- In a finger prosthesis, this link takes the stump's push and swings the finger about its knuckle.
- Datum: knuckle pin A at (0, 0), finger straight, x to the tip, y out of the back.
- It turns on 3.9 mm journals at A and at C (63.7, -4.9). At C there is 3.25 mm between shoulder and head, including a 0.3 mm washer. At A there is 3.9 mm, with the same washer and one of polyurethane, 1 mm thick, which the head squeezes by 0.2 mm to brake the knuckle.
- It holds a pin with a 3.03 mm shank at E (57.9, -7.4), headed on the same side as the two journals.
- The stump's ring, 5 mm wide, hangs under it at (35.9, 7.6), sloping up 6.5°, on a countersunk M2 screw. It must not twist.
- Neighbours leave 3.6 mm of width at the pins and 7.8 mm at the ring, whose cheek stands up beside the bar, 3.9 mm from its middle on the side of the pin heads. The link passes over the stump, not beside it.
- Closed by 90°, it lands on a flat that lies 2.25 mm below and behind A and falls forward at 43°.
- Load: 2 N m held, 3 N m briefly; a parallel link 10.1 mm aside pulls 170 N.
- Washed daily; 400 a year.

The load bends the bar in two directions. A section of 3 × 4.5 mm gives 3 N m / 10.1 mm³ = 297 MPa in its plane, and 170 N × 10.1 mm / 6.75 mm³ = 254 MPa sideways. About 550 MPa is too much for soft stainless, so the bar is 420, hardened to 42 HRC.

A laser-cut blank is milled on both sides to 3 mm, leaving a 7 mm boss round the ring screw. The boss makes up for the hole and countersink. A raised key under the bar has a 5.2 mm slot for the ring. It stops the ring twisting, and the bar keeps its full depth.

The bar arches over the stump and hooks down to C, with E on a short tail behind. The eyes are 5.8 mm across, reamed to 4 mm and faced to 2.8 mm, which leaves 0.15 mm of end play at C. The eye at A is the weak spot: by estimate it reaches its yield at 3 N m on the closed stop.

The part in CadQuery (millimetres):

```python
"""Drive bar.

The origin is the ring screw, in the middle of the bar's depth and thickness, with X along the bar there. Pin A then lies at (-36.5, -3.5), and the finger's own x is turned by -6.5 degrees.
The pins and the path below are listed in the finger's frame, which counts from its swivel and has pin A at (15.6, -2.9).
"""

import math
import cadquery as cq

LINK = 3  # thickness of every link
BAR_DEPTH = 4.5
EYE_R, EYE_BLEND, CORNER_R = 2.9, 2.1, 0.8
EDGE_R = 0.5  # polished edges
EDGE_BREAK = 0.3  # corner radius of the ring's slot
EYE_D, EYE_LEAD = 4, 0.2  # eyes are reamed
EYE_LENGTH, SPOT_D = 2.8, 7  # an eye is faced to length, so the tolerance of the bar's thickness stays out of the end play
SHANK_D = 3
RIVET_D = 3.8  # a short shank is then riveted flush into a countersink
BOSS_D, BOSS_BLEND = 7, 8  # a drive bar swells to a boss for the ring screw
ROOT_R = 1
PIN_A = (15.6, -2.9)  # bracket: drive bar
PIN_C = (79.3, -7.8)  # middle link: drive bar
PIN_E = (73.5, -10.3)  # drive bar and distal rocker
DRIVE_PATH = [PIN_A, (29, 11.6, 9), (43.5, 3.8, 9), (57.5, 5.4, 14), (71.5, 13, 7), (79.3, 4.5, 10), PIN_C]
FINGER_SEAT = (2, 8)  # the ring hangs so far past that corner of the drive bar
RING_WIDTH = 5
RING_HOLE, RING_HEAD, RING_SUNK = 2.2, 4.5, 0.3  # a countersunk screw ISO 10642 M2, and how far its head lies under the top
RING_SINK = RING_HEAD + 2 * RING_SUNK
KEY_LENGTH, KEY_HEIGHT, KEY_PLAY = 8.8, 0.7, 0.2  # a raised key under the bar keeps the ring square, so the bar stays full depth
SEAT_Y = -BAR_DEPTH / 2
BLANK = 2 * BOSS_D  # thickness of the blank that the bar's side is cut from


def turn_of(a, b):
    """The direction from a to b, in degrees."""
    return math.degrees(math.atan2(b[1] - a[1], b[0] - a[0]))


def band(path, depth):
    """A strip of even depth along a path."""
    line = cq.Workplane().moveTo(*path[0])
    for before, (x, y, radius), after in zip(path, path[1:], path[2:]):
        corner = cq.Vector(x, y)
        back = (cq.Vector(*before[:2]) - corner).normalized()
        onward = (cq.Vector(*after[:2]) - corner).normalized()
        reach = radius / math.tan(back.getAngle(onward) / 2)
        start, end = corner + back * reach, corner + onward * reach
        line = line.lineTo(start.x, start.y).tangentArcPoint((end.x, end.y), relative=False)
    return line.lineTo(*path[-1]).offset2D(depth / 2).extrude(BLANK)


def blended(blank, radius=EYE_BLEND):
    """The blank with its hollow corners blended and its sharp ones rounded."""
    outline = blank.faces("<Z").wires().val()
    for amount in (radius, -radius - CORNER_R, CORNER_R):
        outline = outline.offset2D(amount)[0]
    return cq.Workplane(obj=outline).toPending().extrude(BLANK)


def link_outline(path, depth, tail):
    """A bar with an eye at each end. tail: a further eye beyond its last."""
    last = path[-1]
    middle = ((last[0] + tail[0]) / 2, (last[1] + tail[1]) / 2)
    first_eye = cq.Workplane().center(*path[0]).circle(EYE_R).extrude(BLANK)
    last_eyes = (
        cq.Workplane()
        .center(*middle)
        .slot2D(math.dist(last, tail) + 2 * EYE_R, 2 * EYE_R, turn_of(last, tail))
        .extrude(BLANK)
    )
    return blended(band(path, depth).union(first_eye).union(last_eyes))


def seat_of(path, seat):
    """The place of the ring screw on a drive bar's centre line, with X along the bar."""
    corner, along = seat
    start = cq.Vector(*path[corner][:2])
    x_dir = (cq.Vector(*path[corner + 1][:2]) - start).normalized()
    return cq.Plane(start + x_dir * along, x_dir, (0, 0, 1))


def seen_from(place, point):
    """A point of a digit's frame in the XY plane of that place."""
    return place.toLocalCoords(cq.Vector(*point)).toTuple()[:2]


def path_from(place, path):
    return [(*seen_from(place, c[:2]), *c[2:]) for c in path]


def face_at(pin, z, side):
    """A workplane on a face beside a pin, with +z toward the screw's head."""
    return cq.Workplane(cq.Plane((*pin, z), (1, 0, 0), (0, 0, side)))


FINGER_SEAT_AT = seat_of(DRIVE_PATH, FINGER_SEAT)
pin_a, pin_c, pin_e = (seen_from(FINGER_SEAT_AT, pin) for pin in (PIN_A, PIN_C, PIN_E))

# The side of the drive bar about its ring seat, with the ring's key
key_depth = BAR_DEPTH / 2 + KEY_HEIGHT
key = cq.Workplane().center(0, -key_depth / 2).rect(KEY_LENGTH, key_depth).extrude(BLANK)
side = link_outline(path_from(FINGER_SEAT_AT, DRIVE_PATH), BAR_DEPTH, pin_e)
side = blended(side.union(key), ROOT_R).translate((0, 0, -BLANK / 2))

swell = (
    cq.Workplane("XZ")
    .rect(120, LINK)
    .extrude(40, both=True)
    .union(cq.Workplane("XZ").circle(BOSS_D / 2).extrude(40, both=True))
    .edges("|Y")
    .filter(lambda e: abs(e.Center().x) < BOSS_D)
    .fillet(BOSS_BLEND)
)

bar = (
    side.intersect(swell)
    .faces()
    .filter(lambda f: abs(f.normalAt().z) < 1e-3)
    .edges("not |Z")
    .fillet(EDGE_R)
)

# The ring's seat, across the key
keyway = (
    cq.Workplane(origin=(0, SEAT_Y - KEY_HEIGHT, 0))
    .box(RING_WIDTH + KEY_PLAY, 2 * KEY_HEIGHT, 2 * BOSS_D)
    .edges("|Z")
    .fillet(EDGE_BREAK)
)
bar = bar.cut(keyway)
bar = bar.copyWorkplane(cq.Workplane("ZX", origin=(0, BAR_DEPTH / 2, 0))).cskHole(RING_HOLE, RING_SINK, 90)

# Eyes, faced to length from below
for pin in (pin_a, pin_c):
    mouth = face_at(pin, LINK / 2 - EYE_LENGTH, -1)
    bar = bar.cut(mouth.circle(SPOT_D / 2).extrude(LINK))
    bar = bar.copyWorkplane(mouth).cskHole(EYE_D, EYE_D + 2 * EYE_LEAD, 90)

# The seat of the hinge pin, and its rivet's countersink
bar = bar.copyWorkplane(face_at(pin_e, -LINK / 2, -1)).cskHole(SHANK_D, SHANK_D + 2 * EYE_LEAD, 90)
bar = bar.copyWorkplane(face_at(pin_e, LINK / 2, 1)).cskHole(SHANK_D, RIVET_D, 90)

result = bar
```
